Two lengths of a copper angle bar stand end to end and are joined by a flat copper link behind them. The bolts can be reached only from the rear, so something inside the angle must take their threads.

- Three M10 bolts in a vertical row, 32 mm apart. The joint between the lengths lies midway between the upper two.
- The bolts pass the 10 mm link and the angle's 5 mm leg, and reach 12.5 mm beyond it.
- The free face inside the angle is 25 mm wide. The bolts' line is 12.5 mm from the other leg.
- The joint carries up to 800 A, so the copper must be pressed together evenly and stay so when warm.
- Nobody can hold a spanner inside.
- 600 a year.

Loose nuts would have to be held, and each would press only a small ring of the thin copper leg. One tapped steel strip solves both. It cannot turn, as the angle's other leg stands 2.5 mm beside it, and it spreads the bolts' force along the whole lap.

It is 96 mm long, 16 mm past the outer bolts, and bridges the joint between the two lengths. At 20 mm wide it covers most of the 25 mm face.

The thickness is 10 mm. That gives M10 a thread as long as its diameter, and the bolts still come 2.5 mm through, so every turn of the strip is used. It also keeps the strip stiff between bolts 32 mm apart.

S235 flat bar is a stock size. It is sawn, drilled, tapped and tumbled, then zinc-plated with the threads kept free. The current runs through the copper faces behind it, so the strip need not conduct.

CAD program (build123d, mm):

```python
"""Nut strip. Lies inside the angle and spreads the pressure of the splice's bolts, which are torqued from behind."""

from build123d import *

UP = (Align.CENTER, Align.CENTER, Align.MIN)
SPLICE_Z, SPLICE_PITCH, NUT_STRIP = 810, 32, (20, 10)
SPLICE_BOLT_ZS = tuple(SPLICE_Z + (k - 1.5) * SPLICE_PITCH for k in range(3))


def drill(diameter, points, plane=Plane.XY, depth=30):
    """Holes that reach depth to both sides of a plane."""
    with Locations(plane), Locations(*points):
        Cylinder(diameter / 2, 2 * depth, mode=Mode.SUBTRACT)


with BuildPart() as part:
    Box(len(SPLICE_BOLT_ZS) * SPLICE_PITCH, *NUT_STRIP, align=UP)
    drill(10, [(z - SPLICE_BOLT_ZS[1], 0) for z in SPLICE_BOLT_ZS])

result = part.part
```
